A small motor drives a stirrer through the closed floor of a vessel, by magnets. This part holds the driving magnet on the motor's shaft. Heights count from the motor's face.

- Shaft: 4 in diameter, up to 19, with a flat 1.5 from the axis from 9 upward.
- Motor screws: heads reach up to 8.
- Housing: 37 bore all round.
- Vessel floor: underside at 27, with a boss of 12 diameter in its middle that hangs down to 22.
- Magnet: ring 30 x 16 x 5, to lie as near the floor as is safe.
- Speed 1,500 rpm; torque up to 0.14 N m, when the coupling slips; the magnets pull upward with 18 N.
- Laboratory air with acid fumes.
- 80 a year.

I make a cup on a hub. The magnet sits in a seat of 30.1, 5 deep, its face flush with the rim at 26, so 1 mm is left under the vessel. The vessel's boss dips into the magnet's bore and stays 1 mm clear of the seat's floor at 21.

The cup is 34 across: 2 mm of wall round the magnet and 1.5 mm of air to the housing. The hub is 14 across and begins at 9, over the screw heads. An M3 set screw through it bears on the shaft's flat. At 1.5 mm from the axis, 0.14 N m makes 93 N there.

Bore and seat are turned in one set-up, so the magnet runs true. I use 304, which resists most acid fumes. It closes no magnetic circuit behind the magnet, so the slip torque has to be measured. The magnet is glued in.

CAD program (build123d, mm):

```python
"""Magnet carrier. The motor's face is at z = 55, and z points up to the vessel."""

from build123d import *

CH, PLAY = 0.5, 0.1  # lead-in chamfer; clearance of a spigot
SHAFT_D = 4
MAGNET_D = 30
MAGNET_T = 5
CARRIER_D, CARRIER_HUB, CARRIER_Z, CARRIER_BACK, CARRIER_TOP, SET_Z = 34, 14, 64, 72, 81, 68
UP = (Align.CENTER, Align.CENTER, Align.MIN)
CUT = Mode.SUBTRACT


def half_section(outline):
    """The sketch of a round piece, from its (radius, height) corners; a third figure is the radius of an outward arc that ends there."""
    with BuildSketch(Plane.XZ) as section:
        with BuildLine():
            for start, end in zip(outline, outline[1:] + outline[:1]):
                if len(end) > 2:
                    RadiusArc(start[:2], end[:2], -end[2])
                else:
                    Line(start[:2], end)
        make_face()
    return section.sketch


def rod(start, end, d, mode=Mode.ADD):
    """A round bar, or a bore, from one point to another."""
    way = Vector(end) - Vector(start)
    with Locations(Plane(start, z_dir=way)):
        Cylinder(d / 2, way.length, align=UP, mode=mode)


def outside(*steps, edge=CH, rounded=False):
    """The outer line of a round piece from (diameter, from, to) steps, with both ends chamfered or rounded."""
    line = [(d / 2, z) for d, *heights in steps for z in heights]
    (r0, z0), (r1, z1) = line[0], line[-1]
    arc = [edge] * rounded
    return [(r0 - edge, z0), (r0, z0 + edge, *arc), *line[1:-1], (r1, z1 - edge), (r1 - edge, z1, *arc)]


def inside(*steps, lead=(CH, CH)):
    """The inner line likewise, with a lead-in at each mouth; diameter 0 is solid."""
    line = [(d / 2, z) for d, *heights in steps for z in heights]
    (r0, z0), (r1, z1) = line[0], line[-1]
    low = [(r0 + lead[0], z0), (r0, z0 + lead[0])] if r0 and lead[0] else [line[0]]
    high = [(r1, z1 - lead[1]), (r1 + lead[1], z1)] if r1 and lead[1] else [line[-1]]
    return low + line[1:-1] + high


def round_section(lines):
    outer, inner = lines
    return half_section(outer + inner[::-1])


DRIVE_MAGNET_Z = CARRIER_TOP - MAGNET_T
CARRIER = (outside((CARRIER_HUB, CARRIER_Z, CARRIER_BACK), (CARRIER_D, CARRIER_BACK, CARRIER_TOP)),
           inside((SHAFT_D, CARRIER_Z, DRIVE_MAGNET_Z), (MAGNET_D + PLAY, DRIVE_MAGNET_Z, CARRIER_TOP), lead=(0.3, 0.3)))

with BuildPart() as carrier:
    revolve(round_section(CARRIER), Axis.Z)
    rod((0, 0, SET_Z), (0, CARRIER_HUB, SET_Z), 3, CUT)  # M3, onto the shaft's flat

result = carrier.part
```
